A hand lever charges a load switch's springs through a steel arm. Design the piece that makes lever and arm turn as one, through 135°, on a bearing sleeve 31.9 mm in diameter.

It has 60.3 mm of length between another hub behind and a pointer in front, and must turn freely between them. Counting from its rear end, the arm is 8 mm thick and lies from 31 to 39 mm. The lever is 10 mm thick, ends level with the front at 60 mm, and is put on last, from the front. The holes in both will be cut to match your part.

Hand force is at most 250 N at 270 mm from the axis. A spring also pushes on a pin of the arm with up to 613 N, in a plane 5.5 mm from the rear end.

The mechanism is under a cover, in a dry room. Quantity: 150 a year.

The lever must come off and the arm need not, which gives the hub its two ends. It is a tube turned from S355, 45 mm outside, 32 mm bore and 60 mm long, zinc plated with the arm.

The bore runs on the sleeve with 0.1 mm play, and 0.3 mm is left lengthwise. The bearing goes the full 60 mm, so the plane of the spring's push, 5.5 mm from the rear, still falls within it and does not overhang.

The arm slides over the round part and is welded there. The weld can draw the bore in by as much as its 0.1 mm of play, so the bore is first left undersize, and reamed to 32 mm after welding and before plating. For the lever, two flats 39 mm apart are milled over the front 10 mm. They carry the torque, and the shoulder behind them stops the lever.

The flats leave 3.5 mm of wall over the bore. The hand brings 250 × 0.27 = 67.5 N m. On a plain ring of 39 over 32 mm, 6,370 mm³, that is 11 MPa.

The part in CadQuery (millimetres):

```python
"""Charging hub."""

import cadquery as cq

BOTH = (-1, 1)
COLLAR_D = 32
DISC_Z = 15
DISC_T = 8
LEVER_Z = 107
LEVER_T = 10
HUB_D = 45
HUB_FLATS = 39
OPENER_HUB_L = 34
HUB_L = LEVER_Z + LEVER_T - DISC_Z - DISC_T - OPENER_HUB_L


result = (
    cq.Workplane("XY")
    .circle(HUB_D / 2)
    .circle(COLLAR_D / 2)
    .extrude(HUB_L)
    .faces(">Z")
    .workplane()
    .pushPoints([(0, s * HUB_FLATS * 3 / 4) for s in BOTH])
    .rect(2 * HUB_FLATS, HUB_FLATS / 2)
    .cutBlind(-LEVER_T)
)
```
